- Closes the service opening in a robot arm's cast shoulder. Behind it lie a drive board, cables and screws that a long key must reach.
- Axes: z up the first joint, y along the second, origin where they cross; mm.
- Opening: a flat seam, cut across the casting from (y, z) = (-101, -113) to (52, 100). The cover takes the upper corner on the -y side.
- It continues the casting's skin. Control rows, each an ellipse (inner y, z; outer y, z; half width): 100, -225; -100, -215; 100. 100, -170; -101, -125; 101. 92, -124; -101, -35; 101. 86, -100; -98, 100; 100. 101, -100; 35, 100; 100. 111, -100; 111, 100; 100. The skin blends from midpoint to midpoint and ends on the last row itself.
- Four 14 mm pads in the seam, usable 7 mm deep. From the seam's middle: x = ±68, 68 down the slope; x = ±81, 60 up it.
- No working load. Cables need the room inside.
- 50 a year.

The outside is given: a double-curved corner that must run on from the casting. Folding can't make it, and a mould for 50 a year would cost more than the parts. So it is sintered from PA12 powder, then filled and painted silver to match the metal.

With no load to carry, a 3 mm wall will do, and it leaves the cables their room. The seam is one flat plane, so the cover simply lies on the casting's machined face.

Four solid bosses, 12 mm across, run from the seam to the skin over the casting's pads. Each has a 3.4 mm hole for an M3 screw. A 6.2 mm well from outside ends 3 mm above the seam, so an M3 × 8 screw gets 5 mm into the pad, and its head sits deep below the skin. All four screws are driven square to the seam, and with them out the opening is free for the long key.

The model, in build123d:

```python
"""Shoulder cover, turned as it is printed and not as it sits on the arm: the origin is the seam's middle, y runs up the seam's slope, and the seam is tilted 45 degrees about y."""

import math
from collections import namedtuple
from functools import cache
from build123d import *

UP = (0, 0, 1)
SIDES = (1, -1)
ON_FACE = (Align.CENTER, Align.CENTER, Align.MIN)
CLEAR = {3: 3.4, 4: 4.5, 5: 5.5, 6: 6.6, 8: 9, 12: 13.5}
COVER_WALL = 3
BOSS_D = 14
COVER_SEAT = 3
SHOULDER_ROWS = [(100, -257, -100, -257, 100), (100, -225, -100, -215, 100), (100, -170, -101, -125, 101), (92, -124, -101, -35, 101), (86, -100, -98, 100, 100), (101, -100, 35, 100, 100), (111, -100, 111, 100, 100)]
Cover = namedtuple("Cover", "rows start end screws")
SHOULDER_COVER = Cover(SHOULDER_ROWS, (-101, -113), (52, 100), [(68, -68), (81, 60)])


def at(x=0, y=0, z=0, way=UP):
    """A place whose z axis looks along way."""
    return Plane((x, y, z), x_dir=(0, 1, 0) if abs(way[0]) > 0.9 else (1, 0, 0) if not way[0] else (0, 0, 1), z_dir=way).location


def within(frame, places):
    return [frame * place for place in places]


def skin(rows):
    """The smooth solid along a link's rows: half ellipses on each side, blended from row to row."""
    knots = [rows[0], *([(p + q) / 2 for p, q in zip(a, b)] for a, b in zip(rows[1:-2], rows[2:-1])), rows[-1]]
    half = lambda r, side: [(0, r[0], r[1]), (2 * side * r[4], r[0], r[1]), (2 * side * r[4], r[2], r[3]), (0, r[2], r[3])]
    weights = [1, 1 / 3, 1 / 3, 1]
    faces = [Face.make_bezier_surface([half(r, side) for r in span], [weights] * 3) for span in zip(knots, rows[1:-1], knots[1:]) for side in SIDES]
    ends = [Face(Wire([Edge.make_bezier(*half(r, side), weights=weights) for side in SIDES])) for r in (rows[0], rows[-1])]
    return Solid(Shell(faces + ends))


def inset(rows, wall):
    """The rows of the room inside a wall."""
    def line(points, toward):
        normals = [(b - a).normalized().cross(Vector(0, 0, 1)) for a, b in zip(points, points[1:])]
        side = math.copysign(wall, normals[0].dot(toward - points[0]))
        return [p + (a + b) * (side / (1 + a.dot(b))) for p, a, b in zip(points, [normals[0], *normals], [*normals, normals[-1]])]
    inner, outer = [Vector(*r[:2]) for r in rows], [Vector(*r[2:4]) for r in rows]
    return [(a.X, a.Y, b.X, b.Y, r[4] - wall) for a, b, r in zip(line(inner, outer[0]), line(outer, inner[0]), rows)]


def cover_plane(cover):
    (y0, z0), (y1, z1) = cover.start, cover.end
    return Plane((0, (y0 + y1) / 2, (z0 + z1) / 2), x_dir=(1, 0, 0), z_dir=(0, z0 - z1, y1 - y0))


def cover_screws(cover, z=0):
    return [at(side * x, y, z) for x, y in cover.screws for side in SIDES]


COVER_SEAM = Rot(0, 45, 0)  # a cover stands across the corners of the printer's room


def link_cover(cover):
    """The corner of a link's skin."""
    local = COVER_SEAM * cover_plane(cover).location.inverse()
    with BuildPart() as room:
        add(local * skin(inset(cover.rows, COVER_WALL)))
        with Locations(*within(COVER_SEAM, cover_screws(cover, -1))):
            Cylinder(BOSS_D / 2 - 1, 80, align=ON_FACE, mode=Mode.SUBTRACT)
    with BuildPart() as shell:
        add(local * skin(cover.rows))
        split(bisect_by=Plane(COVER_SEAM), keep=Keep.TOP)
        add(room.part, mode=Mode.SUBTRACT)
        with Locations(*within(COVER_SEAM, cover_screws(cover, COVER_SEAT))):
            Cylinder(3.1, 80, align=ON_FACE, mode=Mode.SUBTRACT)
            Cylinder(CLEAR[3] / 2, 4 * COVER_SEAT, mode=Mode.SUBTRACT)
    return shell.part


@cache
def make_shoulder_cover():
    return link_cover(SHOULDER_COVER)


result = make_shoulder_cover()
```
